Air that a 30 mm fan drives through a rover's power housing must leave by the opposite side, which this part closes against fingers and loose screws. The fan's bore is 28 mm with a 17 mm hub, and its axis meets this side at (44, 21), measured from the housing's lower inner corner. The part drops into a recess 1 mm deep, spanning 1 to 82.5 by 1 to 44.5 mm with 8.4 mm corners cut at 45° on the outer end, over bosses for 2.2 mm tapping screws at (24, 41), (63, 41), (75, 37.5), (79, 29), (75, 8), (24, 4.5) and (4.5, 12); 40 a year are needed, for dry and dusty places.

The outlet should not throttle the fan. Between bore and hub the fan passes π/4 × (28² − 17²) = 389 mm². Six slots of 26 × 3 mm give about 456 mm², so the vent is the wider of the two.

Slots 3 mm wide keep fingers out and stop most loose screws, which one round opening would not. They stand upright at a 6 mm pitch, centred on the fan's axis, with 3 mm bars between them.

The cover is 1 mm 5052 and so lies flush in its recess. Laser cutting makes slots and outline in one go. It is then deburred and powder coated all over. The outline keeps 0.25 mm from the recess on every side, which gives 81 × 43 mm. Seven 2.4 mm holes take the screws, all of them outside the slotted field.

CAD program (CadQuery, mm):

```python
"""Vent cover."""

from math import sqrt
import cadquery as cq

SKIN_T = 1
BOX_L = 83.5
BOX_BEVEL = 9
REAR_H = 45.5
REAR_SCREWS = [(24, 41), (63, 41), (75, 37.5), (79, 29), (75, 8), (24, 4.5), (4.5, 12)]
FAN_AT = (44, 21)


def box_outline(height, inset):
    """The side of a box with cut corners, drawn in by inset."""
    x0, x1, z0, z1 = inset, BOX_L - inset, inset, height - inset
    b = BOX_BEVEL - inset * (2 - sqrt(2))
    return [(x0, z0), (x1 - b, z0), (x1, z0 + b), (x1, z1 - b), (x1 - b, z1), (x0, z1)]


def vent_cover(thickness):
    """The far side of the rear box lets the fan's air out."""
    return (
        cq.Workplane("XY")
        .polyline(box_outline(REAR_H, 1.25))
        .close()
        .pushPoints(REAR_SCREWS)
        .circle(1.2)
        .center(*FAN_AT)
        .rarray(6, 1, 6, 1)
        .slot2D(26, 3, 90)
        .extrude(thickness)
    )


result = vent_cover(SKIN_T)
```
